- Links both front knuckles of a toy car to the steering crank, and ends the steering at 22 degrees either way.
- Datum: midway between the king pins at axle height; x across, y back, z up, wheels straight, in mm.
- Knuckle arms: 12 long, eyes of 2.92 at (±27.5, 12), z -1 to +1.
- Crank: pivot at (0, 20), radius 8. Its pin is 2.76 across, at (0, 12), and reaches up to z -0.8. A 4 mm post stands on the pivot.
- Rails on the floor: x ±15, 1.6 wide, tops at z -3.35. They are strong enough to stop against.
- Hold-downs above the rails at z -1.0.
- The stalled motor pushes with about 3 N at the crank pin, many times in each run.
- Runs dry; 100,000 a year.

At 22 degrees the arms carry the bar 12 × sin 22° = 4.5 mm sideways and 0.9 mm forward, while the crank pin swings back 1.4 mm. A round hole would jam, so the crank pin runs in a slot across the bar. It needs 2.3 mm of travel, and the edge bulges there to keep 1.5 mm of wall behind the slot.

The bar is 2.1 mm thick and lies on the two rails under the hold-downs, so it cannot drop off the knuckles. It is 7 mm wide where it slides and narrows toward the wheels. Upright pegs of 2.75 mm, moulded on, enter the knuckle eyes and save two pins.

Two lugs hang 2.2 mm below the bar with their outer faces at x 9.8. After 4.5 mm they meet the rails, so the stalled motor pushes on the floor and not on the knuckles.

Acetal slides dry on rails and pins.

CAD program (build123d, mm):

```python
"""Tie bar. The origin is on the ground, midway between the knuckle eyes: 12 behind the brief's datum and 21 below it."""

import math
from build123d import *

DRAFT = 1
RIB_DRAFT = 0.5
TYRE_D = 42
AXLE_Z = TYRE_D / 2
MEMBER_X = 15
KINGPIN_X = 27.5
ARM_L = 12
LOCK = 22
PIVOT_PLAY = 0.12
TIE_Z = (17.7, 19.8)
TIE_W = 7
TIE_PEG = 2.8


def flipped(points):
    return [(-p[0], *p[1:]) for p in points]


def both(half):
    """A run or outline that goes on to the right side."""
    return flipped([p for p in half[::-1] if p[0]]) + list(half)


def sides(*points):
    return [q for p in points for q in (p, (-p[0], *p[1:]))]


def pair(shape):
    return [shape, shape.mirror(Plane.YZ)]


def box_points(x0, x1, y0, y1, r=0):
    return [(x0, y0, r), (x1, y0, r), (x1, y1, r), (x0, y1, r)]


def corners(points, by):
    """Each corner of the outline grown by so much: place, radius, and the ways in and out."""
    spots = [Vector(p[0], p[1]) for p in points]
    hand = math.copysign(1, sum(a.cross(b).Z for a, b in zip(spots, spots[1:] + spots[:1])))
    for k, p in enumerate(points):
        into, out = (spots[k] - spots[k - 1]).normalized(), (spots[(k + 1) % len(spots)] - spots[k]).normalized()
        radius = p[2] if len(p) > 2 else 0
        yield (spots[k] + (into + out).cross(Vector(0, 0, hand)) * (by / (1 + into.dot(out))),
               radius and max(radius + by * math.copysign(1, hand * into.cross(out).Z), 0.2), into, out)


def outline(points, by=0.0):
    """A closed wire through corners (x, y) or (x, y, radius), or through runs of points."""
    if isinstance(points[0], list):
        spots = [c[0] for c in corners([p for run in points for p in run[:-1]], by)]
        spots, edges = spots + spots[:1], []
        for run in points:
            edges.append(Edge.make_spline(spots[:len(run)]) if len(run) > 2 else Edge.make_line(*spots[:2]))
            spots = spots[len(run) - 1:]
        return Wire(edges)
    ends = []
    for spot, radius, into, out in corners(points, by):
        half = math.radians(into.get_angle(out)) / 2
        ends.append((spot - into * radius * math.tan(half), spot + (out - into).normalized() * radius * (1 / math.cos(half) - 1), spot + out * radius * math.tan(half)) if radius else (spot,))
    edges = []
    for here, there in zip(ends, ends[1:] + ends[:1]):
        edges += [Edge.make_three_point_arc(*here)] if len(here) > 1 else []
        edges.append(Edge.make_line(here[-1], there[0]))
    return Wire(edges)


def taper(height, draft=DRAFT):
    return abs(height) * math.tan(math.radians(draft))


def slab(points, root, tip, by=0.0, draft=DRAFT, at=Plane.XY):
    """An outline extruded from its root, narrowing toward its tip."""
    if not draft:
        return Solid.extrude(at.offset(root) * Face(outline(points, by)), at.z_dir * (tip - root))
    return Solid.make_loft([at.offset(root) * outline(points, by), at.offset(tip) * outline(points, by - taper(tip - root, draft))], ruled=True)


def post(spot, d, root, tip, draft=DRAFT, at=Plane.XY):
    """A round boss or core pin, d across at its tip."""
    base = Plane(at.from_local_coords((spot[0], spot[1], root)), at.x_dir, at.z_dir * math.copysign(1, tip - root))
    return Solid.make_cone(d / 2 + taper(tip - root, draft), d / 2, abs(tip - root), base) if draft else Solid.make_cylinder(d / 2, abs(tip - root), base)


TIE_TRAVEL = ARM_L * math.sin(math.radians(LOCK))

low, high = TIE_Z
lug, half, end = MEMBER_X - 0.7 - TIE_TRAVEL, TIE_W / 2, TIE_PEG / 2 + 0.9
with BuildPart() as bar:
    add(slab(both([(21, -half, 2), (24, -end, 2), (KINGPIN_X + end, -end, 2), (KINGPIN_X + end, end, 2), (24, end, 2), (21, half, 2), (6, half, 2), (3.4, half + 2, 1.5)]), low, high, draft=0))
    add(slab(box_points(-(TIE_PEG + PIVOT_PLAY) / 2, (TIE_PEG + PIVOT_PLAY) / 2, -TIE_PEG / 2 - 0.3, TIE_PEG / 2 + 2.6, 1), low, high, draft=0), mode=Mode.SUBTRACT)
    add([post(spot, TIE_PEG - 0.05, high, AXLE_Z + 2, RIB_DRAFT) for spot in sides((KINGPIN_X, 0))])
    add(pair(slab(box_points(lug - 2, lug, -half + 0.6, half - 0.6), low, low - 2.2)))  # stops at full lock

result = bar.part
```
